- Holds one charging contact in a floor robot's underside.
- Datum: the contact's centre and the chassis's underside. Depths are downward, y to the robot's rear.
- Contact: nickel-plated brass, 21 x 11 x 0.5 mm with a hollow rear edge, its face 6.45 mm deep. Two tabs, 2.8 x 0.5 mm, rise 17 mm from its ends, 11.3 to 11.8 mm off centre.
- Chassis: 2.5 mm thick. On the axis it has a 5.1 mm socket, 1 mm deep, and a 2.5 mm hole for a 2.2 x 6.5 mm screw from above. Two 4 x 6 mm holes pass the tabs.
- Bottom cover: outer face 6 mm deep; opening 28 x 17.5 mm, centred at y 0.5, with a hollow rear edge. It is fitted later.
- The dock presses upward with at most 4 N; 20 V, 1 A.
- Damp floors, dust.
- 600,000 a year, two in each robot.

Water and dirt must not creep in beside the contact, and its face height decides whether the dock touches it. So the holder is moulded in ABS straight over the brass: no gap, no glue, and the tabs are locked where they pass through the floor.

- The holder's face lies 6.2 mm deep, so the contact stands 0.25 mm proud and meets the dock first.
- The frame is 27.5 x 17 mm at the chassis and tapers by 0.6 degrees a side, which leaves about 0.3 mm all round in the cover's opening.
- The floor is 2.2 mm thick and the rim about 1.3 mm, but 4 mm at the rear corners. The inside is hollow to save material and avoid sinks; the solid rear corners may still sink a little, which harms neither the fit nor the contact.
- A 4.6 mm boss in the middle enters the chassis's socket by 1 mm and centres the holder, while the cover's opening keeps it from turning. One screw from above bites about 5 mm into the boss. The cover isn't there yet when the screw is driven, so the assembly nest must hold the holder square until it is tight.
- The upward push goes through the boss and the rim, which both bear on the chassis, not into the screw.

CAD program (OpenSCAD, mm):

```openscad
// Pad holder. The contact's centre is at x = y = 0. Heights are counted up from the ground, so the chassis's underside is at z = 18 (FLOOR) and depths run toward lower z.

$fn = 96;

DRAFT = 0.6;
SMALL_PILOT = 1.7;
SMALL_BOSS = 4.6;
FLOOR = 18;
PAD_L = 21;
PAD_W = 11;
PAD_T = 0.5;
PAD_TAB = 17;
PAD_TAB_W = 2.8;
PAD_FRAME = [27.5, 17];
PAD_FACE = 11.8;
PAD_BOSS = 19;
PAD_ROOT = PAD_L / 2 + 0.3;  // where a tab's bend begins
PAD_Z = PAD_FACE - PAD_T / 2;
eps = 0.01;

function arc(centre, r, from, to, steps = 24) =
    [for (i = [0:steps])
        let (a = from + (to - from) * i / steps)
        centre + r * [cos(a), sin(a)]];

// A round prism that has the radius r at z0 and narrows toward z1.
module drafted(at, r, z0, z1, draft = DRAFT) {
    h = abs(z1 - z0);
    translate([at.x, at.y, z0])
        mirror([0, 0, z1 < z0 ? 1 : 0])
            cylinder(h = h, r1 = r, r2 = r - h * tan(draft));
}

// An oblong prism with rounded corners that narrows toward z1.
module oblong(at, length, width, z0, z1, front = 1, rear = 1, draft = DRAFT) {
    hull()
        for (side = [-1, 1]) {
            drafted(at + [side * (length / 2 - front), front - width / 2], front, z0, z1, draft);
            drafted(at + [side * (length / 2 - rear), width / 2 - rear], rear, z0, z1, draft);
        }
}

// A charging pad, or its frame: an oblong with a hollow rear edge.
module notched(length, width, notch, z0, z1, draft = DRAFT) {
    half = length / 2 - 0.19 * length;
    r = (half * half + notch * notch) / (2 * notch);
    way = sign(z1 - z0);
    difference() {
        oblong([0, 0], length, width, z0, z1, 1.5, 1, draft);
        drafted([0, width / 2 - notch + r], r, z0 - way * eps, z1 + way * eps, -draft, $fn = 360);
    }
}

// A hole from the top down, with a lead-in at the mouth.
module bore(d, mouth, floor, lead = 0.3) {
    rotate_extrude()
        polygon([
            [0, floor],
            [d / 2, floor],
            [d / 2, mouth - lead],
            [d / 2 + lead + eps, mouth + eps],
            [0, mouth + eps]
        ]);
}

module tab() {
    t = PAD_T;
    x = PAD_ROOT;
    rotate([90, 0, 0])
        linear_extrude(PAD_TAB_W, center = true)
            polygon(concat(
                [[x - 2, 0]],
                arc([x, 2 * t], 2 * t, -90, 0),
                [[x + 2 * t, PAD_TAB], [x + t, PAD_TAB]],
                arc([x, 2 * t], t, 0, -90),
                [[x - 2, t]]
            ));
}

module charging_pad() {
    notched(PAD_L, PAD_W, 2.2, 0, PAD_T, 0);
    tab();
    mirror([1, 0, 0]) tab();
}

difference() {
    union() {
        difference() {
            translate([0, 0.5, 0])
                notched(PAD_FRAME.x, PAD_FRAME.y, 2.8, FLOOR, PAD_FACE);
            oblong([0, -0.8], PAD_FRAME.x - 2.6, PAD_FRAME.y - 5.4, FLOOR + eps, PAD_FACE + 2.2);
        }
        drafted([0, 0], SMALL_BOSS / 2, PAD_BOSS, PAD_FACE + 1, -DRAFT);
    }
    bore(SMALL_PILOT, PAD_BOSS, PAD_FACE + 1.5);
    translate([0, 0, PAD_Z]) charging_pad();
}
```
